This conductor gathers 17.45 A from one column of solar cells in each half of a module and carries it out through the back to a terminal. Measured from the centre of an 8 x 11 mm slit in the back film, 24 tinned wires of 0.3 mm end on its front face, twelve from each side, at x = 10.25 to 202.75 mm in steps of 17.5 mm; they stop 1.4 mm short of the centreline, and the cells' edges lie 8 mm from it. The way out is a 2 x 10 mm slot centred at x = 3.2, and the terminal's top face starts at x = 4.2, 6.18 mm behind the conductor's front face; the terminal's box is lowered over the slit after the conductor is in place, and 1,000,000 are needed a year.

Soft ETP copper strip, tinned for soldering, is cropped from the reel at 8 x 0.4 mm. The full width is used, so there is no side scrap. Eight millimetres gives each wire 2.6 mm of lap and leaves 4 mm to the cells on both sides.

The section is 3.2 mm², or 5.5 A/mm² at the tail. Current builds up along the strip, so the loss is I²R/3 = 17.45² x 1.1 mΩ / 3, about 0.11 W.

The strip ends at x = 205, just past the last wire. At the other end it turns up at x = 3.2, in the middle of the slot, with 0.8 mm free on each face. The tail stands upright while the box goes on. It is then folded flat toward +x and laps the terminal by 4.3 x 8 mm, open to the soldering iron from above. Inside bend radii are 0.4 mm, one thickness, which soft copper takes without cracking.

The part in FreeCAD (millimetres):

```python
"""Lead ribbon."""

import FreeCAD as App
import Part
from FreeCAD import Vector

GLASS_T = 3.2
FILM_T, BACKSHEET_T, SEAL_T = 0.5, 0.3, 0.6
CELL_T = 0.16
RIBBON_T = 0.4
END_RIBBON_L = 410
CENTRE_RIBBON_W, TAIL_GAP = 8, 6
LIP_T = 2.8
GLASS_Z = LIP_T + SEAL_T
CELL_Z = GLASS_Z + GLASS_T + FILM_T
RIBBON_Z = CELL_Z - CELL_T / 2
BACK_Z = CELL_Z + FILM_T + BACKSHEET_T
BOND_T = 1
TAIL_END = 8.5
TERMINAL_T = 0.8
TERMINAL_Z = 3.5
BOX_Z = BACK_Z + BOND_T
TERMINAL_TOP = TERMINAL_Z + TERMINAL_T
TAIL_X = (TAIL_GAP + RIBBON_T) / 2


def tail(folded):
    """It stands upright while the box goes on, and is then folded flat on its terminal and soldered from above."""
    z = BOX_Z + TERMINAL_TOP + RIBBON_T / 2 - RIBBON_Z
    end = [(TAIL_END, z), (TAIL_X, z)] if folded else [(TAIL_X, z + TAIL_END - TAIL_X - RIBBON_T / 2)]
    return [*end, (TAIL_X, RIBBON_T / 2)]


def side(points, bend, offset):
    """One side of the ribbon's profile, offset from its middle line, with the square bends rounded."""
    y = Vector(0, 1, 0)
    curves = []
    start = points[0] + (points[1] - points[0]).normalize().cross(y) * offset
    for before, corner, after in zip(points, points[1:], points[2:]):
        u = (corner - before).normalize()
        v = (after - corner).normalize()
        centre = corner + (v - u) * bend
        a = corner - u * bend + u.cross(y) * offset
        b = corner + v * bend + v.cross(y) * offset
        mid = centre + (u - v).normalize() * (a - centre).Length
        curves += [Part.LineSegment(start, a), Part.Arc(a, mid, b)]
        start = b
    end = points[-1] + (points[-1] - points[-2]).normalize().cross(y) * offset
    return [*curves, Part.LineSegment(start, end)]


folded = True
middle = [*tail(folded), (END_RIBBON_L / 2, RIBBON_T / 2)]
thickness = RIBBON_T
width = CENTRE_RIBBON_W
radius = None

points = [Vector(x, -width / 2, z) for x, z in middle]
bend = (radius or thickness) + thickness / 2
left = side(points, bend, thickness / 2)
right = side(points, bend, -thickness / 2)
tail_end = Part.LineSegment(right[0].StartPoint, left[0].StartPoint)
far_end = Part.LineSegment(left[-1].EndPoint, right[-1].EndPoint)
outline = [*left, far_end, *reversed(right), tail_end]
profile = Part.Face(Part.Wire([curve.toShape() for curve in outline]))
strip = profile.extrude(Vector(0, width, 0))

result = strip
Part.show(result)
```
